A lifter's suction pad is bolted to a flat steel plate, which must be carried by a square socket that is locked on a square bar and turns with it. Two equal supports join them. Sizes are from the bar's axis.
- Socket: steel tube 57 square, corner radius 8, 116 long. The supports sit on it 48.5 either side of its middle.
- Plate: 10 thick, 140 high, centred on the axis. Its near face is 39 away.
- Load on each support: 1,230 N pulling the plate straight off, or 610 N along the plate, acting 90 from the axis. A jammed tilt can twist each with 178 N m.
- Everything turns 90 degrees; stay within 70 of the axis.
- Damp workshop. Yearly need: 600.

The support has to pass both a pull and a twist into the socket, so I let it surround the socket instead of butting against one side. It is 8 mm S355, laser-cut, with a hole of 57.8 that slides over the tube and is welded round. Square tube may run 0.5 over its size, and at 57.5 it is 0.3 too big for a hole of 57.2. Its corners vary too: in a hole rounded to 8, such a tube jams if its corners are sharper than 7.5. So the hole's corners are cut to 5, which passes tube corners down to 5; round a tube of true size they leave a gap of 1.8 mm, which the weld fills. Toward the plate 10.1 mm of metal is left.

The edge at the plate is 100 long. There 610 N at 90 - 39 = 51 mm gives 31 N m, about 2 MPa in 8 x 100; a jam's 178 N m makes 13 MPa. Toward the far side the outline narrows to 80, and its two corners are rounded to 18. At least 10 mm of metal stays all round the hole, so the straight pull makes less than 8 MPa.

The farthest corner is 63 mm from the axis, inside the swing. At 48.5 from the middle, the socket stands out 5.5 mm beyond each support, room for the outer weld.

The part in OpenSCAD (millimetres):

```openscad
// Bracket upright. Origin: the bar's axis. It is welded round the socket, so that socket and pad turn as one.

$fn = 96;

SOCKET_CUT = 57.8;  // passes tube that runs 0.5 over its 57
SOCKET_CUT_R = 5;  // sharper than the tube's 8, as its corners vary
PAD_Y = 57;
BRACKET_T = 10;
BRACKET_GAP = 8;
UPRIGHT_T = 8;
UPRIGHT_HALF = 40;
UPRIGHT_FOOT = 50;
UPRIGHT_R = 18;
BRACKET_Y = PAD_Y - BRACKET_GAP - BRACKET_T;

eps = 0.01;

// Centre of the corner arc, tangent to the narrow end and the sloping side
slope = (UPRIGHT_FOOT - UPRIGHT_HALF) / (BRACKET_Y + UPRIGHT_HALF);
corner_x = -UPRIGHT_HALF + UPRIGHT_R;
corner_y = UPRIGHT_HALF + UPRIGHT_R * (slope - sqrt(1 + slope * slope));

module outline() {
    hull() {
        polygon([
            [BRACKET_Y, -UPRIGHT_FOOT],
            [BRACKET_Y, UPRIGHT_FOOT],
            [corner_x, corner_y],
            [corner_x, -corner_y]
        ]);
        for (side = [-1, 1])
            translate([corner_x, side * corner_y])
                circle(r = UPRIGHT_R);
    }
}

module socket_cut() {
    offset(r = SOCKET_CUT_R)
        square(SOCKET_CUT - 2 * SOCKET_CUT_R, center = true);
}

module upright() {
    difference() {
        linear_extrude(height = UPRIGHT_T, center = true)
            outline();
        linear_extrude(height = UPRIGHT_T + 2 * eps, center = true)
            socket_cut();
    }
}

upright();
```
